This shaft takes the motor's power into a three-speed gearbox and lets a sleeve with three gears slide along it. We build 120 machines a year.

Datum is the inner face of the left bearing. Both bearings are 6205 (25 x 52 x 15); the right one begins at 180 mm. A closed wall lies 18 mm to the left of the datum. The driving gear occupies 152 to 180 mm; its bore is 30 mm, with a keyway 8 mm wide. The sleeve is 78.5 mm long, has a 6 x 26 x 32 spline to ISO 14, and works anywhere between 0.5 and 151 mm. It is moved by hand, at rest.

Design for 74 N m at 514 rpm. The tooth forces bend the shaft no more than 2 kN at mid-span would. It runs in oil.

The sleeve needs to slide under a fitter's hand and still pass 74 N m, so the shaft is splined for the whole 152 mm that the sleeve can reach. With 78.5 mm always engaged, the six flanks bear less than 4 MPa: 74,000 / 14.45 / (6 x 2.9 x 78.5). A single sliding key would load one side only.

The splines are 31.8 mm across their tops. Their ends form the shoulders for the left bearing and for the driving gear, which is then trapped by the right bearing. No nut or circlip is needed.

The gear's seat is 30.03 mm, a light press fit, with a key seat 25 mm long and 4 mm deep. The splines' run-out takes 4 mm² from its flank, which bears 74 / 0.015 / (17 x 4 - 4) = 77 MPa. The journals are 25 mm k6.

Bending is greatest in the 26 mm core: 2,000 x 195 / 4 / 1,717 = 57 MPa. 42CrMo4 carries that easily. The shaft is turned, splined and key-seated, and its fits are ground.

The gaps between the splines run out into the gear's seat, as far as 162 mm. The seat stands 2 mm above their floor, and the sleeve needs them at full depth up to 151 mm. If they ended square at 152 mm, no cutter could make them; a 63 mm one needs 11 mm to rise out of them. That leaves 18 mm of the seat whole.

The part in OpenSCAD (millimetres):

```openscad
// Selector shaft.

$fn = 96;

PRESS = 0.03;
K6 = 0.012;
SPLINE_PLAY = [0.04, 0.2, 0.06];
COLUMN_BASE = [370, 350, 40];
COLUMN_LEFT = COLUMN_BASE[0] - COLUMN_BASE[2];

SPLINE = [26, 32, 6];  // minor diameter, major diameter, width

GEARBOX_X = [125, COLUMN_LEFT];
GEARBOX_SEAT = GEARBOX_X[0] + 25;
INPUT_GEAR_X = 302;

SLEEVE_END = INPUT_GEAR_X - 1;  // the gaps between the splines keep their full depth up to here
CUTTER_D = 63;

KEY_WIDTH = 8;
KEY_DEPTH = 4;

START = GEARBOX_SEAT - 15;

// Each row is (where the step ends, its diameter).
ROWS = [
    [GEARBOX_SEAT, 25 + K6],
    [INPUT_GEAR_X, 25.5],
    [COLUMN_LEFT, 30 + PRESS],
    [COLUMN_LEFT + 15, 25 + K6]
];

// A stepped shaft; each row is (where the step ends, its diameter). edge chamfers both ends.
module steps(start, rows, edge) {
    last = len(rows) - 1;
    end = rows[last][0];
    side = [
        for (i = [0 : last])
            let (r = rows[i][1] / 2,
                 z0 = i == 0 ? start + edge : rows[i - 1][0],
                 z1 = i == last ? end - edge : rows[i][0])
            each [[r, z0], [r, z1]]
    ];
    rotate_extrude()
        polygon([
            [0, start],
            [rows[0][1] / 2 - edge, start],
            each side,
            [rows[last][1] / 2 - edge, end],
            [0, end]
        ]);
}

module key_face(width, length) {
    hull()
        for (side = [-1, 1])
            translate([0, side * (length - width) / 2])
                circle(d = width);
}

module key_seat(d, middle, length) {
    translate([d / 2 - KEY_DEPTH, 0, middle])
        rotate([90, 0, 90])
            linear_extrude(KEY_DEPTH + 1)
                key_face(KEY_WIDTH, length);
}

// Six straight-sided splines to ISO 14.
module spline_face(minor, major, width) {
    intersection() {
        circle(d = major);
        for (a = [0, 120, 240])
            rotate(a)
                square([major + 2, width], center = true);
    }
    circle(d = minor);
}

module splined_shaft(spline, z0, z1) {
    size = spline - SPLINE_PLAY;
    translate([0, 0, z0])
        linear_extrude(z1 - z0)
            spline_face(size[0], size[1], size[2]);
}

// Where the cutter rises out of the gaps between the splines, from full depth at z.
module spline_run_out(spline, z) {
    size = spline - SPLINE_PLAY;
    top = size[1] / 2;
    apart = (size[0] + CUTTER_D) / 2;  // the shaft's axis and the cutter's
    for (a = [30 : 60 : 330])
        rotate(a)
            translate([apart, 0, z])
                rotate([90, 0, 0])
                    rotate_extrude()
                        translate([apart, 0])
                            rotate(180)
                                difference() {
                                    polygon([[0, 0], [top, -top * tan(30)], [top, top * tan(30)]]);
                                    rotate(30)
                                        spline_face(size[0], 2 * size[1], size[2]);
                                }
}

// The sizes above are measured along the machine, where the brief's datum is GEARBOX_SEAT.
// Here the shaft's own left end lies at z = 0, and the datum at z = 15.
translate([0, 0, -START])
    difference() {
        union() {
            difference() {
                steps(START, ROWS, edge = 1);
                spline_run_out(SPLINE, SLEEVE_END);  // into the gear's seat
            }
            splined_shaft(SPLINE, GEARBOX_SEAT, INPUT_GEAR_X);
        }
        key_seat(30, INPUT_GEAR_X + 14, 25);
    }
```
